A handheld-sized industrial tool needs a carrier for its type, ratings and serial number, on a thin, polished aluminium tube of 40 mm diameter. All the text should be readable from one side. The tube may reach 70 °C and gets wiped with oily cloths. Neighbouring tools stand at a pitch of 45 mm, so the carrier must hardly add to the diameter. The plant makes 1,000 tools a year, with one carrier each.

Text that is read from one side has to stay well within half the circumference. I let the label span 120 degrees, which is 41.9 mm of length on a 40 mm cylinder, and make it 9.5 mm high.

PET film stands the heat and oil and bends to the curve by hand, so it can be cut flat. At 0.2 mm thick it adds little to the tool's width. A steel-rule die cuts the outline; it is cheap enough for this volume. The corners have a radius of 0.6 mm, because a sharp corner is the first place where a cloth lifts a film. Self-adhesive backing needs no holes in the thin tube underneath.

The part in OpenSCAD (millimetres):

```openscad
// Label. Blank film, wrapped about z and centred on -y.

$fn = 360;

BODY_D = 40;
LABEL_T = 0.2;
LABEL_H = 9.5;
LABEL_SPAN = 120;
LABEL_CORNER_R = 0.6;

eps = 0.01;

// The half section of a plain ring.
module ring_section(bore, outside, length) {
    translate([bore / 2, 0])
        square([(outside - bore) / 2, length]);
}

// What a fillet of radius r takes off a square corner at the origin.
module corner_waste(r) {
    difference() {
        translate([-eps, -eps])
            square(r + eps);
        translate([r, r])
            circle(r);
    }
}

// Rounds the lower corner at the -x end of the label.
module corner_cutter() {
    rotate([0, 0, -90 - LABEL_SPAN / 2])
        translate([BODY_D / 2 - 1, 0, 0])
            rotate([90, 0, 90])
                linear_extrude(LABEL_T + 2)
                    corner_waste(LABEL_CORNER_R);
}

module label() {
    difference() {
        rotate([0, 0, -90 - LABEL_SPAN / 2])
            rotate_extrude(angle = LABEL_SPAN)
                ring_section(BODY_D, BODY_D + 2 * LABEL_T, LABEL_H);

        for (side = [0, 1])
            mirror([side, 0, 0]) {
                corner_cutter();
                translate([0, 0, LABEL_H])
                    mirror([0, 0, 1])
                        corner_cutter();
            }
    }
}

label();
```
